- Stands under a rear corner of a load platform that can be tipped forward. It rests loose on the chassis, and a toggle latch holds it down.
- Datum: the chassis flange it stands on, and the post's own centre line.
- Flange: 40 mm wide, flat. Above: the underside of a 40 mm square frame tube, 265 mm up.
- The latch's catch lies on the post's rear face, centred 11 mm to one side. Its two M5 screws are 25 and 56 mm up and go right through to nuts in front.
- The latch pulls the catch down with up to 3 kN, 6 mm behind that face; the platform adds up to 1 kN.
- Outdoors, with frequent opening.
- 600 a year.

The stresses are low. Tube of 40 x 40 x 2 mm has 294 mm² of section, so 4 kN gives 14 MPa. The latch pulls 26 mm behind the centre line and 11 mm to one side, which adds 3,000 x (26 + 11) / 3,470 = 32 MPa at the worst corner. The size comes from the flange and the frame tube instead: at 40 mm the post covers both and its welds run along flush faces. It is S235, sawn square to 265 mm, because its lower end is the seat on the chassis.

Each catch screw passes both walls through a 5.5 mm hole. Tightened on the bare tube, it would draw the 2 mm walls in. There is room for a 10 mm spacer round each screw: 11 mm off centre, the hole is 7 mm from the inner face of the side wall, which leaves 2 mm beside the spacer.

Both holes are drilled through in one go, so that front and rear line up.

CAD program (OpenSCAD, mm):

```openscad
// Rear post.

$fn = 96;

CLEAR_5 = 5.5;
HALF_W = 210;
TOP_Z = 368;
POST = 40;
TUBE_WALL = 2;
TIP_PLAY = 1;
POST_Y = HALF_W - POST / 2 - TIP_PLAY;
RACK_Z = 673;
POST_L = RACK_Z - POST - TOP_Z;
LATCH_Y = 178;
CATCH_SCREWS = [393, 424];
eps = 0.1;

module rounded_square(size, r) {
    offset(r = r)
        square(size - 2 * r, center = true);
}

module square_tube(size, length) {
    linear_extrude(length)
        difference() {
            rounded_square(size, 2 * TUBE_WALL);
            rounded_square(size - 2 * TUBE_WALL, TUBE_WALL);
        }
}

CATCH_HOLES = [for (z = CATCH_SCREWS) [POST_Y - LATCH_Y, z - TOP_Z]];

difference() {
    square_tube(POST, POST_L);
    for (p = CATCH_HOLES)
        translate([0, p[0], p[1]])
            rotate([0, 90, 0])
                cylinder(d = CLEAR_5, h = POST + 2 * eps, center = true);
}
```
